- Keeps a small steering fork from dropping out of a pool robot's tray when the robot is lifted.
- Datum: the vertical swivel axis, heights above the pool floor.
- A round boss of the tray rises from the dirt bin's floor, at 51 mm, to 62 mm. It is 15.1 mm across at its foot and 14.7 at the top.
- The fork's stem comes up through it and ends at 62.3 mm. It is 9.6 mm across there, with a hole for a thread-forming screw, 2.9 × 9.5 mm, whose head is 2.4 mm high.
- The cap moves with the fork: up to 15° each way, and 3 mm upward.
- A filter lies above, at 72 mm.
- Load: the weight of fork and wheel, about 0.2 N, plus knocks.
- Sandy, chlorinated water. 100,000 a year.

Hardly any force acts here, so sand and headroom set the shape.

- Acetal slides on the boss without grease, and the cap moulds in a plain two-part tool.
- The top is a disc 2.5 mm thick with a 3.2 mm screw hole. It clamps on the stem, not on the boss, which leaves 0.3 mm of play and keeps the fork free.
- The screw keeps 7 mm of thread in the stem.
- A skirt, 21 mm across outside, hangs 10.5 mm down round the boss. Sand that settles in the bin falls on the cap, not into the bearing gap.
- The skirt ends 0.8 mm above the bin's floor and clears the boss by about 1.1 mm, so it doesn't rub.
- With the screw's head the top reaches 67.2 mm, and 70.2 mm when the fork rises. That leaves 1.8 mm under the filter.

CAD program (CadQuery, mm):

```python
"""Swivel cap. Its origin lies on the swivel axis at the underside of the disc, 62.3 mm above the pool floor; z points up."""

import cadquery as cq

WALL = 2.5
CLEAR_R = 1.6
TRAY_WALL = 3
POCKET_Z = 48
SWIVEL_Z = 62


def make_swivel_cap():
    drop = POCKET_Z + TRAY_WALL + 0.5 - SWIVEL_Z
    return (
        cq.Workplane("XZ")
        .polyline([(CLEAR_R, 0), (8.5, 0), (8.7, drop), (10.5, drop), (10.3, WALL), (CLEAR_R, WALL)])
        .close()
        .revolve(360, (0, 0), (0, 1))
        .faces(">Z")
        .edges(cq.selectors.RadiusNthSelector(-1))
        .fillet(1)
    )


result = make_swivel_cap()
```
